- Closes the top and both long sides of a robot's box; lifted off for service.
- Datum: x from the box's front, z from the bracket under it, y from the middle.
- Both end plates are arches 188.4 mm wide, with their tops at z = 178.2 and R27.2 shoulders. The rear one's face is at x = 478.
- M4 threads in the base: x 18.5 and 166, z 15, both sides.
- M3 nuts, near side (-y): (8.5, 54), (363, 27), (470, 27). Far side: (8.5, 54), (470, 27), (470, 140). Top: x 8.5, y -39.
- To be seen on the near side: two 30 x 30 mm displays at x 404.5 and 448.5, z 71.5, and a sensor amplifier, 70 x 10, at x 417, z 26.5.
- To be reached by hand: a valve knob at x 469.5, z 122, near side.
- Earth lead: far side, x 120, z 56.
- Outside limits 550 x 220 x 200 mm. 200 a year.

One sheet can form both sides and the top if it drops over the end plates from above. I use 1.5 mm DC01, cut flat on the laser with its windows and screw holes, then rolled at both shoulders to R29 outside. That leaves 0.3 mm round the end plates. It is 480 mm long and 192 wide, and its lower edge stops 10 mm above the bracket.

The displays get windows of 32 x 31 mm, so a slightly misplaced switch still shows its whole face. The amplifier gets a slot of 94 x 14 mm. For the knob I cut a notch 22.5 mm long and 48 high, open to the rear edge, with room for fingers. These openings let oil mist in, which I accept for the access. Between the displays and the amplifier the sheet stays closed: even a 5 mm hole there, at x 430, z 50, would let in more mist, with nothing behind it to see or reach.

Eleven screws go into the threads given. A drilled 4 mm hole on the far side takes a flush stud for the earth lead. The cover is painted afterwards, with the stud's thread masked. A toothed washer under the lead's lug cuts through the paint, so the cover is surely earthed.

The model, in FreeCAD:

```python
"""Cover."""

import math
import FreeCAD as App
import Part
from FreeCAD import Vector

CLEARANCE = {2: 2.4, 2.5: 2.9, 3: 3.4, 4: 4.5, 5: 5.5, 6: 6.6, 8: 9}
STUD_HOLE = 4
SHEET = 1.5
DOWN = (0, 0, -1)
FAR = (0, 1, 0)
NEAR = (0, -1, 0)
BOX_L, BOX_W, BOX_TOP, BOX_R = 480, 192, 180, 29
INNER_Y, INNER_TOP = BOX_W / 2 - SHEET, BOX_TOP - SHEET
AXIS_Y = -39
FOOT_T = 10
SWITCH_X = (404.5, 448.5)
SWITCH_Z = 71.5
WINDOW_W, WINDOW_H = 32, 31
SLOT_X, SLOT_Z, SLOT_L, SLOT_H = 417, 27.5, 94, 14
NOTCH_X = 457.5
NOTCH_Z0 = 99
NOTCH_Z1 = 147
NOTCH_R = 8
NOTCH_HORN_R = 3
SKIRT_SCREW_X, SKIRT_SCREW_Z = (18.5, 166), 15
TAB_SCREW_X = 8.5
TAB_SCREW_Z = 54
BRACKET_SCREW_X, PANEL_SCREW_X, LOW_SCREW_Z, HIGH_SCREW_Z = 363, 470, 27, 140
# Holes: diameter, mouths, way in
COVER_M4 = [(CLEARANCE[4], [(x, side * BOX_W / 2, SKIRT_SCREW_Z) for x in SKIRT_SCREW_X], (0, -side, 0)) for side in (-1, 1)]
COVER_M3 = [
    (CLEARANCE[3], [(TAB_SCREW_X, -BOX_W / 2, TAB_SCREW_Z), (BRACKET_SCREW_X, -BOX_W / 2, LOW_SCREW_Z), (PANEL_SCREW_X, -BOX_W / 2, LOW_SCREW_Z)], FAR),
    (CLEARANCE[3], [(TAB_SCREW_X, BOX_W / 2, TAB_SCREW_Z), (PANEL_SCREW_X, BOX_W / 2, LOW_SCREW_Z), (PANEL_SCREW_X, BOX_W / 2, HIGH_SCREW_Z)], NEAR),
    (CLEARANCE[3], [(TAB_SCREW_X, AXIS_Y, BOX_TOP)], DOWN),
]
COVER_STUD = (STUD_HOLE, [(120, BOX_W / 2, 56)], NEAR)


def drill(shape, *tables):
    tools = []
    for diameter, at, way in tables:
        way = Vector(*way)
        for p in at:
            # 1 mm over on both sides of the sheet
            tools.append(Part.makeCylinder(diameter / 2, SHEET + 2, Vector(*p) - way, way))
    return shape.cut(tools)


def window(x, z, width, height, radius):
    """A rounded opening through the near side, centred on x and z."""
    box = Part.makeBox(width, SHEET + 2, height, Vector(x - width / 2, -BOX_W / 2 - 1, z - height / 2))
    corners = [e for e in box.Edges if e.BoundBox.YLength > SHEET]
    return box.makeFillet(radius, corners)


def cover_windows():
    """The openings of the near side, in x and z."""
    windows = [window(x, SWITCH_Z, WINDOW_W, WINDOW_H, 0.8) for x in SWITCH_X]
    windows.append(window(SLOT_X, SLOT_Z, SLOT_L, SLOT_H, 0.8))
    windows.append(window(BOX_L, (NOTCH_Z0 + NOTCH_Z1) / 2, 2 * (BOX_L - NOTCH_X), NOTCH_Z1 - NOTCH_Z0, NOTCH_R))
    return windows


def arch(half, bottom, top, corner):
    y, z = half - corner, top - corner
    d = corner * math.sqrt(0.5)
    a, b = Vector(0, -half, bottom), Vector(0, half, bottom)
    c, e = Vector(0, half, z), Vector(0, y, top)
    f, g = Vector(0, -y, top), Vector(0, -half, z)
    outline = Part.Wire([
        Part.LineSegment(a, b).toShape(),
        Part.LineSegment(b, c).toShape(),
        Part.Arc(c, Vector(0, y + d, z + d), e).toShape(),
        Part.LineSegment(e, f).toShape(),
        Part.Arc(f, Vector(0, -y - d, z + d), g).toShape(),
        Part.LineSegment(g, a).toShape(),
    ])
    return Part.Face(outline)


outer = arch(BOX_W / 2, FOOT_T, BOX_TOP, BOX_R).extrude(Vector(BOX_L, 0, 0))
inner = arch(INNER_Y, FOOT_T, INNER_TOP, BOX_R - SHEET).extrude(Vector(BOX_L, 0, 0))
cover = outer.cut(inner)
cover = cover.cut(cover_windows())

# Horns of the notch, at the open end
horns = [
    e for e in cover.Edges
    if abs(e.Length - SHEET) < 1e-3
    and any((e.CenterOfMass - Vector(BOX_L, -BOX_W / 2 + SHEET / 2, z)).Length < 1e-3 for z in (NOTCH_Z0, NOTCH_Z1))
]
cover = cover.makeFillet(NOTCH_HORN_R, horns)
cover = drill(cover, *COVER_M4, *COVER_M3, COVER_STUD)

result = cover
Part.show(result)
```
